- An axle cradle rocks 1° each way on two steel pins; this is the bearing between cradle and pin.
- Datum: the pin's axis and the cradle plate's outer face.
- Cradle plate: 10 mm thick, bored 38 mm.
- Pin: 29.95 mm diameter, passing right through.
- A fixed wall stands 7 mm from the plate. Hardened rings of 42 mm outside diameter lie against it and are picked to leave the cradle 0.2 mm of end float in all.
- Screw ends in the wall leave a clear circle of 46 mm.
- Radial load up to 9.0 kN and end thrust up to 4.3 kN, both at peak drive.
- Slow, small movements, greased once at assembly, indoors.
- 120 a year.

Small rocking under a steady load suits a plain bearing; rolling elements would dent their tracks. Phosphor bronze tolerates sparse grease and takes the end thrust too, so one flanged piece does both jobs.

It is turned from hollow bar, with bore and outside in one chucking so that they run true. The outside is 38.06 mm, a press fit in the plate. The bore is cut to 30.05 mm and closes by about 0.05 when pressed in, which leaves a close running fit on the pin.

The flange is 45 mm across, just inside the circle of screw ends, and 3.5 mm thick. That leaves 3.5 mm for the picked rings and the float.

With the flange the bore bears over 13 mm: 9000 / (30 x 13) = 23 MPa. The thrust of 4.3 kN on the ring's 628 mm² gives 7 MPa. Both are modest for bronze at this speed.

The model, in FreeCAD:

```python
"""Pivot bush. Its bore closes by 0.05 as it is pressed in; its flange runs inside the ring of the pin's screws."""

import FreeCAD as App
import Part
from FreeCAD import Vector

FIT = 0.05  # play left on the pin once the bush is pressed in
BUSH_GRIP = 0.06
PIVOT_D = 30
BUSH_D = 38
BUSH_FLANGE = (45, 3.5)
CHEEK_T = 10


def turned(*profile):
    """A solid of revolution from (radius, z) corners."""
    points = [Vector(r, 0, z) for r, z in profile]
    face = Part.Face(Part.makePolygon(points + points[:1]))
    return face.revolve(Vector(0, 0, 0), Vector(0, 0, 1), 360)


bore, outside, (flange_d, flange_t) = (PIVOT_D + FIT) / 2, (BUSH_D + BUSH_GRIP) / 2, BUSH_FLANGE

result = turned((bore + 0.5, flange_t), (flange_d / 2, flange_t), (flange_d / 2, 0), (outside, 0), (outside, 0.5 - CHEEK_T), (outside - 0.5, -CHEEK_T), (bore, -CHEEK_T), (bore, flange_t - 0.5))
Part.show(result)
```
